In the swivel under a water monitor, two pairs of 61810 ball bearings turn on a hollow stainless spindle. Something has to keep the inner rings of the two pairs apart.

- Spindle: 50 mm diameter.
- Distance between the facing inner rings: 13 mm.
- The inner rings measure 57 mm outside. A fixed ring with a 60 mm bore surrounds the gap, which is filled with grease.
- Water pressure can send up to 1.4 kN along the spindle through the inner rings.
- It turns with the spindle, slowly, over 74°.
- Water may get past a worn seal.
- The fixed ring will be faced to the same length as this part.

It is a plain ring, 13 mm long, that may touch only the inner rings. I make it 55 mm outside. That stays inside their 57 mm and leaves 2.5 mm of grease space to the fixed ring.

The bore is 50.2 mm, so it slides over the spindle without forcing. The bearings centre themselves on the spindle, so the spacer needs no fit.

After 0.4 mm edge breaks, each end face runs from 51 to 54.2 mm, about 264 mm². The thrust presses on it with 1,400 / 264 = 5.3 MPa, so strength doesn't decide the material. Water does: 304 doesn't rust, and it matches the spindle.

The ring is turned from tube and faced to length. Length and square ends are what matter, since the outer ring is matched to it.

CAD program (FreeCAD, mm):

```python
"""Bearing spacer."""

import FreeCAD as App
import Part
from FreeCAD import Vector

SWIVEL_W = 7
BASE_TOP = 326
PAN_BEARING_Z = [z + k * SWIVEL_W for z in (283, BASE_TOP - 2 - 2 * SWIVEL_W) for k in range(2)]  # two pairs: 2.7 kN on the most loaded, of 5.5 kN static
SPACER_L = PAN_BEARING_Z[2] - PAN_BEARING_Z[1] - SWIVEL_W

spacer = Part.makeCylinder(55 / 2, SPACER_L).cut(Part.makeCylinder(50.2 / 2, SPACER_L))

# every corner that a turning tool passes is broken by edge
edge = 0.4
spacer = spacer.makeChamfer(edge, [e for e in spacer.Edges if isinstance(e.Curve, Part.Circle)])

result = spacer
Part.show(result)
```
